A pawl swings partway along the long arm of a feed lever in a printer, and needs a pivot that stays for life.

- The lever is 1.52 mm steel with a 3.0 mm hole for the pivot.
- The pawl is 1.52 mm steel with a 4.0 mm hole and lies flat against the lever's outer face.
- It pushes a ratchet tooth with up to 15 N, then clicks back over the next one, up to 11 times a second.
- Only a light spring of about 0.6 N returns it, so it must never bind; nor may it tilt off its tooth.
- Indoors, up to 45 °C, with no service.
- Two in each machine, 60,000 a year.

Since nobody will take the pawl off, a shoulder rivet replaces a stud and ring. It is cold-headed from soft steel, zinc plated, and its 2.95 mm tail is riveted over behind the lever once the pawl is on.

The barrel is 3.9 mm in diameter, 0.1 less than the pawl's hole, and 1.72 long, 0.2 more than the pawl is thick. Riveting draws the barrel's shoulder down on the lever, not the head on the pawl, so the play remains and the light spring can still move it.

A 6 mm head, 0.7 thick, overlaps the hole by 1 mm all round and keeps the pawl flat. The push is small for these sizes: 15 N on 3.9 × 1.52 mm is 2.5 MPa.

The part in OpenSCAD (millimetres):

```openscad
// Pawl rivet, drawn as riveted; z = 0 is the lever's outer face.
//
// It is made with a straight tail, 2.95 in diameter and about 2.8 long, to pass the lever's hole.

$fn = 96;

THICK = 1.52;
PIVOT = 4;
PLAY = 0.1;

tail = 3;
grip = THICK + 2 * PLAY;
chamfer = 0.25;

// [diameter, z]
profile = [
    [0, -THICK - 0.6],
    [tail + 1.2, -THICK - 0.6],
    [tail + 1.2, -THICK],
    [tail - 0.05, -THICK],
    [tail - 0.05, 0],
    [PIVOT - PLAY, 0],
    [PIVOT - PLAY, grip],
    [6, grip],
    [6, grip + 0.7 - chamfer],
    [6 - 2 * chamfer, grip + 0.7],
    [0, grip + 0.7],
];

rotate_extrude()
    polygon([for (p = profile) [p[0] / 2, p[1]]]);
```
